This pulley links an axle of a pool cleaner to its belts, and is also the axle's journal. All positions are from the inboard face of its bearing, outward positive.

- Bearing: 17 mm bore, from 0 to 7; its inner ring is 20.4 mm across and must sit without play.
- Axle: 12 mm hexagon, free to slide.
- Drive belt: T10, 10 mm wide, from 9.5 to 19.5.
- Track: T10, 18 mm wide, from 22 to 40. Belt lengths call for 20 teeth on both.
- A roller's neck ends at -3.7; leave it some play.
- A wheel bushing bears at 40.3. Its ring, 18.7 mm in bore, reaches 1.8 mm inboard to centre the pulley's nose.

Peak torque is 2.4 N m. Each axle has two pulleys, and their tracks must run in step, so the fitter has to see how to turn them. It works in pool water, unlubricated. We need 60,000 a year.

Wet running without grease suggests acetal, injection moulded. Two toothed rims stand back to back on a flange 68 mm across and 1.6 mm thick, which keeps belt and track apart. The mould parts at the flange, so each rim draws its own way.

The journal is 17.08 mm, a press fit of 0.08, with a shoulder at 7. The hexagon is closest, 12.15 mm, at 3.5, so the axle centres the pulley in the middle of its bearing. There 1.5 mm of wall remains over the corners. Draft opens the bore to 12.9 mm at the nose, which is 18.4 mm across for the bushing's ring.

At 2.4 N m the teeth take 2.4 / 0.0318 = 75 N. Six ribs of 1.8 mm tie the longer rim to the hub.

Twenty teeth match a hexagon only every half turn. Two raised arrows mark the corners that face a tooth gap; in line on both pulleys, they put the tracks in step.

CAD program (FreeCAD, mm):

```python
"""Axle pulley. z runs outward along the axle from the middle of the machine; the bearing's inboard face, the brief's zero, is at z = 160."""

import FreeCAD as App
import Part
from FreeCAD import Vector
from math import cos, hypot, radians, sin, sqrt, tan

DRAFT, FULL_DRAFT = tan(radians(0.6)), tan(radians(1.2))  # ribs, bosses and bores; where there is room
SHUT_DRAFT = tan(radians(3))  # sides of the raised arrows
ROOT_R = 0.8
BEARING_BORE = 17
BEARING_W = 7
BEARING_X = 160
BEARING_GRIP = 0.08
HEX = 12
TEETH = 20
PULLEY_R = 30.9
TOOTH_DEPTH = 2.6
BELT_X = (169.5, 179.5)
FLANGE_X = (180, 181.6)
PULLEY_X, FLANGE_R, PULLEY_RIM_R = (157, 200.3), 34, 26.4


def offset_points(points, grow):
    """The points of a closed counterclockwise outline, moved outward by grow."""
    flat = [Vector(x, y, 0) for x, y in points]
    moved = []
    for before, here, after in zip(flat[-1:] + flat, flat, flat[1:] + flat[:1]):
        a, b = ((q - p).normalize().cross(Vector(0, 0, 1)) for p, q in ((before, here), (here, after)))
        moved.append(here + (a + b) * (grow / (1 + a.dot(b))))
    return moved


def outline(points, z, grow=0.0):
    """A closed wire through the points, at height z."""
    moved = [p + Vector(0, 0, z) for p in offset_points(points, grow)]
    return Part.makePolygon(moved + moved[:1])


def prism(points, *levels):
    """A solid through an outline at several levels, each (height, grow)."""
    return Part.makeLoft([outline(points, z, grow) for z, grow in levels], True, True)


def drafted(points, wide, narrow, slope=DRAFT):
    """An outline at the level wide, drawn in by the draft toward the level narrow."""
    return prism(points, (wide, 0), (narrow, -slope * abs(narrow - wide)))


def rect(u0, u1, v0, v1):
    return [(u0, v0), (u1, v0), (u1, v1), (u0, v1)]


def polar(r, angle):
    return (r * cos(radians(angle)), r * sin(radians(angle)))


def hexagon(across):
    return [polar(across / sqrt(3), 60 * k) for k in range(6)]


def turned(profile):
    """A profile of (radius, height) turned about the z axis."""
    points = [Vector(r, 0, z) for r, z in profile]
    face = Part.Face(Part.makePolygon(points + points[:1]))
    return face.revolve(Vector(0, 0, 0), Vector(0, 0, 1), 360)


def peg(d, tip, root, slope=DRAFT):
    """A round boss, d at its tip, with draft down to its root."""
    return turned([(0, tip), (d / 2, tip), (d / 2 + slope * abs(tip - root), root), (0, root)])


def both(shape):
    return [shape, shape.mirror(Vector(0, 0, 0), Vector(1, 0, 0))]


def inside_corners(shape, rib_top):
    """Corners inside the rim: around both sides of the flange, and up the ends of the ribs."""
    low, high, top = (round(z, 2) for z in (*FLANGE_X, rib_top))
    return [
        e for e in shape.Edges
        if all(hypot(v.X, v.Y) < PULLEY_RIM_R + 0.5 for v in e.Vertexes)
        and {round(v.Z, 2) for v in e.Vertexes} in ({low}, {high}, {high, top})
    ]


def teeth():
    """The outline of a T10 pulley."""
    root, step = PULLEY_R - TOOTH_DEPTH, 360 / TEETH
    return [polar(r, step * (k + f)) for k in range(TEETH) for r, f in ((PULLEY_R, -0.32), (root, -0.2), (root, 0.2), (PULLEY_R, 0.32), (PULLEY_R, 0.5))]


def toothed_rim(wide, narrow):
    """A ring of teeth, chamfered at the free end to enter its belt."""
    lead = narrow + (1.5 if wide > narrow else -1.5)
    blank = turned([(0, wide), (PULLEY_R + 1, wide), (PULLEY_R + 1, 2 * lead - narrow), (PULLEY_R - 1.6, narrow), (0, narrow)])
    rim = drafted(teeth(), wide, narrow).common(blank)
    return rim.cut(peg(2 * PULLEY_RIM_R - 0.8, wide, narrow, slope=FULL_DRAFT)).removeSplitter()


def hex_bore(neck, *ends):
    """A socket for the axle, closest at neck and drafted toward its ends."""
    levels = sorted([(neck, 0), *((z, DRAFT * abs(z - neck)) for z in ends)])
    return prism(hexagon(HEX + 0.15), *levels)


JOURNAL_R = (BEARING_BORE + BEARING_GRIP) / 2
PULLEY_NECK = BEARING_X + BEARING_W / 2
PULLEY_NOSE_R = 9.2
TIMING_MARK, MARK_H = [(15, -3), (23, 0), (15, 3)], 0.8  # arrows over the two corners of the hexagon that face a tooth gap: in line on both pulleys of an axle, they put the tracks in step

r, shoulder = JOURNAL_R, BEARING_X + BEARING_W
hub = [(0, PULLEY_X[0]), (r - 0.2, PULLEY_X[0]), (r, BEARING_X), (r, shoulder), (r + 1.3, shoulder), (r + 1.5, FLANGE_X[0]), (r + 1.2, FLANGE_X[1]), (PULLEY_NOSE_R, PULLEY_X[1]), (0, PULLEY_X[1])]
flange = Part.makeCylinder(FLANGE_R, FLANGE_X[1] - FLANGE_X[0], Vector(0, 0, FLANGE_X[0]))

pulley = turned(hub).fuse(flange).removeSplitter()
pulley = pulley.fuse(toothed_rim(FLANGE_X[0], BELT_X[0] - 0.5)).removeSplitter()
pulley = pulley.fuse(toothed_rim(FLANGE_X[1], PULLEY_X[1])).removeSplitter()

rib_top = PULLEY_X[1] - 2
rib = drafted(rect(r - 0.5, PULLEY_RIM_R + 1, -0.9, 0.9), FLANGE_X[1], rib_top)
ribs = [rib.rotated(Vector(0, 0, 0), Vector(0, 0, 1), 60 * k + 30) for k in range(6)]
pulley = pulley.multiFuse(ribs).removeSplitter()
pulley = pulley.makeFillet(ROOT_R, inside_corners(pulley, rib_top))

marks = both(drafted(TIMING_MARK, FLANGE_X[1], FLANGE_X[1] + MARK_H, slope=SHUT_DRAFT))
pulley = pulley.multiFuse(marks).removeSplitter()
pulley = pulley.cut(hex_bore(PULLEY_NECK, *PULLEY_X)).removeSplitter()

result = pulley
Part.show(result)
```
